- Push-pull control for the field iris of a microscope illuminator, worked by finger and thumb from the right side.
- Datum: end face of the sliding link inside, with the control pushed in. Distances run outward along the rod.
- Link: M3 thread in its end face, 8 mm deep.
- Housing wall: outer face at 22 mm. A nylon bush sits in it from 16 to 21 mm, bore 5.05 mm. The rod is fitted from outside, through the bush.
- Travel: 12 mm outward. The grip must stay clear of the wall when pushed in.
- When the side door is open, its edge stops 5.3 mm from the rod's axis.
- Pushed in, the rod may reach 50 mm at most.
- Force: up to 5 N, push or pull.
- Indoor use, bare hands; 500 a year.

I turn the rod in one piece from free-cutting steel 11SMnPb30 and blacken it. A separate knob would add a joint that can work loose.

The shank is 5 mm across and runs in the bush with 0.05 mm of play. The inner end is a 7 mm stub with 6 mm of M3 thread, behind a shoulder that seats on the link. A relief of 2.2 mm diameter next to the shoulder lets it seat fully. That neck is the weakest section: 5 N over 3.8 mm² is 1.3 MPa.

The grip starts at 32 mm, which leaves 10 mm between it and the wall when pushed in, and ends at 44 mm. Its diameter is 7.5 mm, so the open door clears it by 1.5 mm. Ten grooves, 0.5 mm deep at 1 mm pitch, give the fingers a hold for pulling. Both ends of the grip are chamfered.

The model, in CadQuery:

```python
"""Field rod."""

import cadquery as cq

ROD_D = 5
KNOB_D = 7.5
KNOBS = ((60, 72), (61, 67.5))
RIB_PITCH = 1
LINK_X = (-36, 28)
ROD_THREAD = 7


def turned(profile):
    """Revolves a profile of radii and heights about z."""
    return cq.Workplane("XZ").polyline(profile).close().revolve(360, (0, 0, 0), (0, 1, 0))


def rod_profile(knob):
    """From the tip of the thread to the end of the knob, with the shoulder on the link at z = 0."""
    start, end = (x - LINK_X[1] for x in knob)
    return [(0, -ROD_THREAD), (1.1, -ROD_THREAD), (1.5, 0.4 - ROD_THREAD), (1.5, -1.4), (1.1, -1), (1.1, 0), (ROD_D / 2, 0), (ROD_D / 2, start),
            (KNOB_D / 2 - 0.5, start), (KNOB_D / 2, start + 0.5), (KNOB_D / 2, end - 0.5), (KNOB_D / 2 - 0.5, end), (0, end)]


def rod_grooves(knob):
    return [knob[0] - LINK_X[1] + (k + 1) * RIB_PITCH for k in range(int((knob[1] - knob[0]) / RIB_PITCH) - 2)]


knob = KNOBS[0]

grooves = (
    cq.Workplane("XZ")
    .pushPoints([(KNOB_D / 2 - 0.5, z) for z in rod_grooves(knob)])
    .rect(1, RIB_PITCH / 2, centered=False)
    .revolve(360, (0, 0, 0), (0, 1, 0))
)

result = turned(rod_profile(knob)).cut(grooves)
```
